Two arc magnets in a motor can of 26.1 mm bore must be pressed against stops at their far edges, by something that fills the gap between their near edges. These edges are radial, 50 degrees apart, 9.3 to 13.05 mm from the axis and 4.4 to 32.4 mm behind the can's front face; each may be a degree out. The part is pushed in from the open rear, must resist 3.4 N of stall reaction on one magnet with ample reserve, keeps clear of a 17.8 mm rotor, and works at up to 90 °C in 100,000 motors a year.

A hairpin does this with one bent wire and no fixing. Spring steel wire of 1.4 mm lies in the corners between the can and the magnets' edges, where the fitted legs measure 10.6 mm over their outsides.

The nose is only 6.4 mm wide, so it enters the gap freely. From it the legs splay at 8° to two straight toes about 6 mm long, which lie along the magnets. The whole hairpin is 24 mm long and stays within the magnets' rear ends.

The nose is bent 6° more open than it sits, so each leg gives about 0.9 mm. With some 19 mm of working length, 3 × 206,000 × 0.189 × 0.9 / 19³ makes about 15 N. A degree on each magnet is 0.2 mm, which moves this between roughly 11 and 19 N, at least three times the reaction.

CAD program (build123d, mm):

```python
"""Magnet spring, drawn as it sits in the motor, not as bent.

z = 0 is the toes' rear ends, 27 behind the can's front face, and the nose points to -z. x = 0 is the wire's plane, 11.5 from the motor's axis.
"""

import math
from build123d import *

CAN_D = 27.7
SHEET = 0.8  # wall of the can
CAN_BORE = CAN_D - 2 * SHEET
MAGNET_ARC = 130
SPRING_WIRE = 1.4
SPRING_TOE = 6
SPRING_GRIP = 0.03
SPRING_NOSE = 2.5
SPRING_KNEE = 5
SPRING_SPLAY = 8
MAGNET_EDGE = 90 - MAGNET_ARC / 2


def polar(r, angle):
    return r * math.cos(math.radians(angle)), r * math.sin(math.radians(angle))


def wire_path(points, radii):
    """Straights between the points, joined by arcs of these radii."""
    points = [Vector(p) for p in points]
    edges, start = [], points[0]
    for before, corner, after, radius in zip(points, points[1:], points[2:], radii):
        into, out = (corner - before).normalized(), (after - corner).normalized()
        back = radius * math.tan(math.radians(into.get_angle(out)) / 2)
        if (corner - into * back - start).length > 1e-6:
            edges.append(Edge.make_line(start, corner - into * back))
        edges.append(Edge.make_tangent_arc(corner - into * back, into, corner + out * back))
        start = corner + out * back
    return Wire([*edges, Edge.make_line(start, points[-1])])


def bent_wire(d, points, radii):
    with BuildPart() as wire:
        with BuildSketch(Plane(points[0], z_dir=Vector(points[1]) - Vector(points[0]))):
            Circle(d / 2)
        sweep(path=wire_path(points, radii))
    return wire.part


def spring_seat():
    """Where a leg of the hairpin lies, in the corner between the can and a magnet's edge."""
    radius = (CAN_BORE - SPRING_WIRE) / 2
    return polar(radius, 180 - MAGNET_EDGE + math.degrees(math.asin((SPRING_WIRE / 2 - SPRING_GRIP) / radius)))


def spring_line():
    """Corners and bend radii of the hairpin: two toes that lie on the magnets, splayed legs, and the nose that goes in first."""
    half = spring_seat()[1]
    apex = SPRING_TOE + half / math.tan(math.radians(SPRING_SPLAY))
    return [(0, half, 0), (0, half, -SPRING_TOE), (0, 0, -apex), (0, -half, -SPRING_TOE), (0, -half, 0)], [SPRING_KNEE, SPRING_NOSE, SPRING_KNEE]


with BuildPart() as spring:
    add(bent_wire(SPRING_WIRE, *spring_line()))

result = spring.part
```
